We need the strips that hold up a steel sheet while a laser cuts it from above. The beam goes through the sheet and burns whatever lies beneath, so expect them to be replaced often, by hand.

Each strip stands on edge in five slotted supports, at 0, ±420 and ±840 mm from the machine's middle. The slots are 3.8 mm wide and 32 deep. The sheet must lie 70 mm above the slots' floor. Between the guards at the two sides there is 1800 mm. The sheet is 1500 wide and weighs up to 800 kg. Set down edge first, half of that can rest on one strip. Slag and small cut-outs must fall past. A sensor also needs the sheet earthed through the strips. A machine holds 50, so 15,000 a year plus spares.

Because it gets burnt, this should be the cheapest part that works: a flat strip, laser-cut from 3 mm black hot-rolled S235, with nothing to fold, weld or screw. It drops into the 3.8 mm slots with 0.8 to spare. It is oiled, not painted, so that it carries the sensor's earth.

The top edge is toothed, so the sheet touches little metal and the beam mostly meets air. There are 44 teeth at 41 mm, each 22 high and tapering from 27 mm at the root to 2 at the tip. The length comes to 1790, which leaves 5 mm at each guard.

Under the teeth 48 mm of solid strip remain. Half a sheet, 3.9 kN over 1500 mm, bends it between supports 420 apart with about 46 N m. That is 40 MPa. Some 36 tips share the same load, about 110 N each, or 18 MPa on 2 x 3 mm.

The model, in CadQuery:

```python
"""Slat."""

import cadquery as cq

THICK = 3
SLAT_H = 70
TEETH = 44
TOOTH_PITCH = 41
TOOTH_W = 27
TOOTH_H = 22
TOOTH_TIP = 2
SLAT_L = (TEETH - 1) * TOOTH_PITCH + TOOTH_W

root = SLAT_H - TOOTH_H
tooth = [(TOOTH_W / 2, root), (TOOTH_TIP / 2, SLAT_H), (-TOOTH_TIP / 2, SLAT_H), (-TOOTH_W / 2, root)]
teeth = [(((TEETH - 1) / 2 - k) * TOOTH_PITCH + u, v) for k in range(TEETH) for u, v in tooth]
slat = (
    cq.Workplane("XZ")
    .polyline([(-SLAT_L / 2, 0), (SLAT_L / 2, 0), *teeth])
    .close()
    .extrude(THICK / 2, both=True)
)

result = slat
```
